Please design the barrel of a small air cylinder on a welding clamp.

Two end caps, their faces 85.5 mm apart, hold it. Each has a ring groove 1 mm deep, 57.15 mm outside and 50.7 mm inside, with a 53 x 1 mm O-ring in the floor that seals on the barrel's end; only the floor beyond 55.1 mm diameter bears on the barrel. Four tie rods squeeze the stack with 12.6 kN in all.

The bore is 50.8 mm, to suit stock seals. The piston goes in from the end, and its rubber cups are 51.4 mm across when free. At the ends of the stroke the cups' lips come within 4 mm of the barrel's ends. Pressure is 7 bar, 9 bar at proof, and the cups must last two million cycles. Spatter falls on the outside. We need 2,000 a year.

The cups' life depends on the bore. Drawn 6061-T6 tube is cut, turned and fine bored, then hard anodised for a hard running face and polished, because the raw anodised surface would wear the rubber.

The barrel is 57 mm outside and 87.5 mm long, so it fills both grooves. Pressure barely loads it: at the mouths, where the wall is 2.4 mm, 9 bar gives 0.9 x 26.1 / 2.4 = 10 MPa. The tie rods press the end faces on the outer rim of the grooves' floors, 132 mm², with 12,600 / 132 = 95 MPa.

A sharp end would cut the cups as they enter. Each mouth therefore opens to 52.2 mm, wider than the free lips, and a 15 degree ramp closes to the bore within 2.6 mm. That is short enough for the lips to stay on the full bore at both ends of the stroke. The end face left is 2.2 mm wide, enough for the O-ring. Both ends are alike.

The model, in FreeCAD:

```python
"""Tube."""

import FreeCAD as App
import Part
from FreeCAD import Vector

FRONT_T, REAR_T, CYLINDER_L = 28.5, 22, 136
REAR_X = CYLINDER_L - REAR_T
BORE, TUBE_D = 50.8, 57
TUBE_MOUTH, TUBE_LEAD, TUBE_EDGE = 52.2, 2.6, 0.2  # a 15 degree ramp whose mouth clears the cups' free lips
TUBE_SEAT_DEEP = 1
TUBE_L = REAR_X - FRONT_T + 2 * TUBE_SEAT_DEEP


def turned(section):
    """The solid of a half section [(radius, z), ...] about z."""
    points = [Vector(r, 0, z) for r, z in section]
    face = Part.Face(Part.makePolygon(points + points[:1]))
    return face.revolve(Vector(0, 0, 0), Vector(0, 0, 1), 360)


bore, mouth, out, edge = BORE / 2, TUBE_MOUTH / 2, TUBE_D / 2, TUBE_EDGE
tube = turned([(mouth, 0), (out - edge, 0), (out, edge), (out, TUBE_L - edge), (out - edge, TUBE_L), (mouth, TUBE_L), (bore, TUBE_L - TUBE_LEAD), (bore, TUBE_LEAD)])

result = tube
Part.show(result)
```
